Design the plate that joins one frame beam to the next on a cargo multicopter; a pair goes on each corner, above and below, which makes 400 a year. Take the crossing of the two centre lines as datum. One beam runs through along x, and the other ends against its side and runs off along +y. Both are 40 mm wide. Dowel sleeves with 9.95 mm ends stand at (-38, 0), (38, 0), (0, 38) and (0, 68), and reach 5.3 mm past the beams' faces. They must not touch the cover plate that lies on top. The ending beam pushes up or down with 484 N, shared by the pair. Trim pieces lie along the beams' flanks, so nothing may stand out past those.

The plate has to carry 242 N from the sleeves in the ending beam to those in the through beam, 38 mm away. Taken as a cantilever, that is 9.2 N·m on the line of the through beam's sleeves, where a slot and two holes leave 42 mm of width. At 6 mm thick the stress is 37 MPa. The 6 mm also buries the sleeves' 5.3 mm ends.

The outline is a tee as wide as the beams, 106 mm across and 83 mm up the stem, so it stays inside their flanks. A 44 x 18 mm slot between the sleeves takes out about 12 g.

It is laser-cut from 7075-T6 sheet. A laser edge is too rough for a dowel fit, so the four 10 mm holes are drilled and reamed in a jig, which also holds their spacing to the beams' holes. Tumbling follows.

The part in CadQuery (millimetres):

```python
"""Packer. The tee that carries shear from one beam into the next"""

import cadquery as cq

BEAM_W = 40
THICK_PLATE = 6
BOLT_NEAR, BOLT_FAR, CORNER_REACH, CORNER_STEM = 38, 68, 53, 83
CORNER_BOLTS = [(-BOLT_NEAR, 0), (0, BOLT_NEAR), (BOLT_NEAR, 0), (0, BOLT_FAR)]
PACKER_HOLE = 10

stem = (
    cq.Workplane("XY")
    .center(0, CORNER_STEM / 2)
    .rect(BEAM_W, CORNER_STEM)
    .extrude(THICK_PLATE)
    .edges("|Z and >Y")
    .fillet(3)
)

packer = (
    cq.Workplane("XY")
    .rect(2 * CORNER_REACH, BEAM_W)
    .extrude(THICK_PLATE)
    .edges("|Z")
    .fillet(3)
    .union(stem)
    .faces(">Z")
    .workplane(origin=(0, 0, 0))
    .slot2D(44, 18)
    .cutThruAll()
    .faces(">Z")
    .workplane(origin=(0, 0, 0))
    .pushPoints(CORNER_BOLTS)
    .hole(PACKER_HOLE)
)

result = packer
```
